- Wipes a steel dust strip where it enters a moving carriage, and presses it back down on its magnets.
- Strip: 48 mm wide, springy, 0.15 mm thick. It is just starting to rise here.
- Seat: a flat ledge under the carriage cover's roof, 4.2 mm long in the direction of travel, ending at the cover's front wall. The strip's top passes 6.5 mm below the ledge at its inner edge and 6.9 mm below it at the wall.
- Speed up to 167 mm/s, both ways, over 500 mm.
- It must not scratch the strip, and a worn one should be cheap to replace.
- Dry workshop dust with traces of grease.
- One at each end of the carriage, 2,000 a year.

Felt suits a dry wipe on thin steel: it holds dust in its fibres, doesn't scratch, and stays springy enough to push the strip down.

The height decides how well it works. The gap is 6.5 to 6.9 mm, and a bar 7.8 mm high is squeezed by 12 to 17 per cent. It still touches after some wear.

The bar is 46 mm long, so it covers nearly the whole strip but stays 1 mm inside each edge. At 4 mm thick it fits the 4.2 mm ledge, and the cover's front wall supports it in one direction of travel. Glue holds it to the ledge.

It is cut on a steel-rule die from 4 mm sheet, so the sheet's thickness becomes the bar's thickness and only a simple rectangle is left to cut.

The model, in CadQuery:

```python
"""Strip felt, drawn lying flat: x runs across the strip, y up to the ledge, z along the travel toward the cover's front wall.

The origin is the middle of the face that looks into the carriage.
"""

import cadquery as cq

FELT_L = 46
FELT_T = 4
FELT_H = 7.8

result = (
    cq.Workplane("XY")
    .box(FELT_L, FELT_H, FELT_T, centered=(True, True, False))
    .edges("|Z")
    .fillet(0.5)
)
```
